A television's tilt hinge has two level 6 mm bolts, 24 mm apart, each drawing a pair of steel cheeks together, and this part is the strut on each bolt that the cheeks are clamped against. The cheeks' inner faces are 87.4 mm apart with a 1.6 mm washer inside each, all faces carry about 0.1 mm of paint, and the strut is fixed along the front of a steel bracket 80 mm wide, with another plate 12.5 mm ahead of the bolts' axes, which comes to 8.3 mm from the upper one at full tilt. The clamp force is 5 kN, and 120,000 are needed a year.

The strut has to take 5 kN end to end and let the bolt through, so it is a plain tube. Stock steel tube of 10 x 1.8 mm leaves a 6.4 mm bore and 46 mm² of section: 5,000 / 46 = 108 MPa, well under the 355 of E355. At 10 mm across, two of them fit at 24 mm pitch and clear the plate ahead by 3.3 mm at the closest.

Its length sets how the cheeks seat. From 87.4 mm I take two washers and 0.1 mm of paint room at each end, which gives 84 mm. That is 2 mm beyond the bracket on each side, so the washers meet the strut and not the bracket.

It is sawn with square ends, and welded to the bracket along both sides. The two are painted together with the bore and both ends of the strut masked. The 0.1 mm at each end is room for the cheek's paint alone: with the strut's ends painted too, strut and washers would be 0.2 mm too long to go between the cheeks.

CAD program (CadQuery, mm):

```python
"""Tilt sleeve."""

import cadquery as cq

TILT_SLEEVE_D, TILT_SLEEVE_WALL, TILT_SLEEVE_L = 10, 1.8, 84  # strut round each tilt bolt, and stiffener of the swivel bracket's web
outside = TILT_SLEEVE_D
wall = TILT_SLEEVE_WALL
length = TILT_SLEEVE_L

result = (
    cq.Workplane("XY")
    .circle(outside / 2)
    .circle(outside / 2 - wall)
    .extrude(length / 2, both=True)
)
```
